One rotating piece does all the pumping: 200 L/s of nitrogen at 48,000 rpm, clockwise seen from the inlet. Heights are from the top of the steel seal collar that carries it.

- **Collar:** 25 mm across, with an 18 mm H6 recess 3.5 mm deep that centres the rotor.
- **Shaft:** 10 mm. Its M8 nut, on an 18 mm washer seated at +31, clamps with 4.4 kN.
- **Fixed vane rows:** undersides at -20, -12.5, -5, 2.5, 10, 19.5, 29 and 41. The first four are 2.6 mm high with 80 mm holes, the next two 3.3 and 58, the last two 4.4 and 38.
- **Bore round the blades:** 106.6 mm, up to +57.
- **Drag stage:** a grooved 78.7 mm bore from -78 to -29; floor at -82.
- **Inside:** motor housing, 64 mm across, up to -9; its 44 mm cover up to -5, and the cover's three M3 screw heads, 18.5 mm from the axis, up to -2.

It may reach 120 °C. Final balancing is done in two planes: at this piece's top, through the inlet, and at a nut on the shaft's lower end. 300 a year.

Blades and drum are one piece of 7075-T6, turned and then milled on five axes, so no joint between them has to survive the speed.

- **Blades:** nine rows, 105 mm across and 0.8 mm thick. Five at 20° and two at 25° give compression; the top two, at 32° and 36°, give pumping speed. The longest sees 2,810 × 5,027² × (0.0525² - 0.018²) / 2 = 86 MPa. The narrowest channel is about 1.8 mm, which limits the cutter.
- **Hub:** 78, 56, then 36 mm, opening the ring towards the inlet.
- **Drum:** 78 mm, smooth, 0.35 mm clear of the grooved bore. At 196 m/s its stress is 2,810 × 196² = 108 MPa. Speed and heat use about 0.14 mm of the gap.
- **Bell:** 68 mm inside, 2 mm clear of the motor housing.
- **Spigot:** 18.025 mm and 3 mm long, inside the steel collar, so heat tightens it.
- **Balancing:** eight M3 holes in the top, vented by a groove into the nut pocket.

The part in CadQuery (millimetres):

```python
"""Rotor. Its z = 0 is the bell's open rim, 76 below the top of the collar.

STACK_Z, LEVELS, UPPER_Z, COLLAR_Z, HUB_Z, NUT_Z and ROTOR_Z are heights over the pump's underside, where the collar's top is at 129.
"""

from itertools import accumulate
from math import cos, radians, tan
import cadquery as cq

EDGE, FINE = 0.5, 0.3  # chamfers
TAP_DRILL = {3: 2.5}
TAP_ROOM = 2  # drilled beyond a thread
SMALL_THREAD = 7
ROTOR_D = 105
GAP = 1
STAGES = {
    "lower": dict(pitch=7.5, hub=78, row=3, blades=32, blade_angle=20),
    "middle": dict(pitch=9.5, hub=56, row=4, blades=26, blade_angle=25),
    "upper": dict(pitch=12, hub=36, row=5.5, blades=20, blade_angle=32),
    "inlet": dict(pitch=16, hub=36, row=9.5, blades=16, blade_angle=36),
}
STACK = ["lower"] * 4 + ["middle"] * 2 + ["upper", "inlet"]  # a stage is a stator and the rotor row over it
STACK_Z = 109
LEVELS = list(accumulate((STAGES[s]["pitch"] for s in STACK), initial=STACK_Z))
BLADE_T, BLADE_LAND = 0.8, 0.3
UPPER = dict(z=112, h=8)  # bearing 6001
UPPER_Z = UPPER["z"]
COLLAR_D = 25
COLLAR_H = 9
COLLAR_Z = UPPER_Z + UPPER["h"]
SPIGOT_D, SPIGOT_H, SPIGOT_TIGHT = 18, 3, 0.025
HUB_BORE = 10.2
HUB_Z = COLLAR_Z + COLLAR_H
NUT_Z = 160
ROTOR_Z, BELL_D, POCKET_D = 53, 68, 22
HUB_SEAT, NUT_SEAT = HUB_Z - ROTOR_Z, NUT_Z - ROTOR_Z
SPIGOT_END, MOAT_D, MOAT_Z = HUB_SEAT - SPIGOT_H, 59, HUB_SEAT + EDGE  # the moat makes room for the bar that turns the spigot
ROWS = [(STAGES[s], z - GAP - ROTOR_Z) for s, z in zip(["lower"] + STACK, LEVELS)]  # with the height of each row's top
ROTOR_H = ROWS[-1][1]
HUB_TOPS = {stage["hub"]: top for stage, top in ROWS}
BALANCE_HOLES = (14.5, 8, 0)  # they also take the puller's plate
BALANCE_VENT_D, BALANCE_VENT_Z = 28, ROTOR_H - SMALL_THREAD - TAP_ROOM  # a groove lets the air out from under the screws
ROTOR_OUT = [(d, z) for (d, top), foot in zip(HUB_TOPS.items(), [0, *HUB_TOPS.values()]) for z in (foot, top)]
ROTOR_IN = [(POCKET_D, ROTOR_H, EDGE), (POCKET_D, NUT_SEAT, 1.8), (HUB_BORE, NUT_SEAT), (HUB_BORE, SPIGOT_END),
            (SPIGOT_D + SPIGOT_TIGHT, SPIGOT_END, FINE), (SPIGOT_D + SPIGOT_TIGHT, HUB_SEAT), (COLLAR_D, HUB_SEAT), (COLLAR_D, MOAT_Z),
            (MOAT_D, MOAT_Z), (MOAT_D, SPIGOT_END), (BELL_D, SPIGOT_END, 4), (BELL_D, 0, EDGE)]


def corner(profile, i):
    """Corner i of a profile as (radius, z): one point, or the two ends of its chamfer."""
    before, here, after = (cq.Vector(p[0] / 2, p[1]) for p in (profile[k % len(profile)] for k in (i - 1, i, i + 1)))
    ends = [here + (p - here).normalized() * size for size in profile[i][2:] for p in (before, after)]
    return [(p.x, p.y) for p in ends or [here]]


def turned(profile):
    points = [p for i in range(len(profile)) for p in corner(profile, i)]
    return cq.Workplane("XZ").polyline(points).close().revolve(360, (0, 0, 0), (0, 1, 0))


def band(inner, outer, z, height):
    return turned([(outer, z), (outer, z + height), (inner, z + height), (inner, z)])


def bores(pattern, z, d, depth):
    radius, count, start = pattern
    return cq.Workplane(origin=(0, 0, z)).polarArray(radius, start, 360, count).circle(d / 2).extrude(-depth)


def tapped(body, pattern, z, d, depth):
    return body.cut(bores(pattern, z, d, depth)).cut(bores(pattern, z, TAP_DRILL[d], depth + TAP_ROOM))


def blade(stage):
    """A flat blade along x; its leading edge is the upper one."""
    angle, top = radians(stage["blade_angle"]), stage["row"] / 2
    half = BLADE_T / 2 / cos(angle)
    nose, back = (top - BLADE_LAND + half) / tan(angle), (top - half) / tan(angle)
    edge = [(-back, top), (-nose, top), (-nose, top - BLADE_LAND)]
    envelope = cq.Workplane().cylinder(2 * stage["row"], ROTOR_D / 2).rotate((0, 0, 0), (0, 0, 1), 180)
    return (
        cq.Workplane("YZ")
        .workplane(offset=stage["hub"] / 2 - 2)
        .polyline(edge + [(-y, -z) for y, z in edge])
        .close()
        .extrude(ROTOR_D / 2)
        .intersect(envelope)
    )


def blade_row(stage, top):
    one = blade(stage).val()
    return (
        cq.Workplane(origin=(0, 0, top - stage["row"] / 2))
        .polarArray(0, 0, 360, stage["blades"])
        .eachpoint(lambda place: one.moved(place), True)
    )


rotor = turned(ROTOR_OUT + ROTOR_IN)
for stage, top in ROWS:
    rotor = rotor.union(blade_row(stage, top))
rotor = tapped(rotor, BALANCE_HOLES, ROTOR_H, 3, SMALL_THREAD)
rotor = rotor.cut(band(POCKET_D, BALANCE_VENT_D, BALANCE_VENT_Z, TAP_ROOM))

result = rotor
```
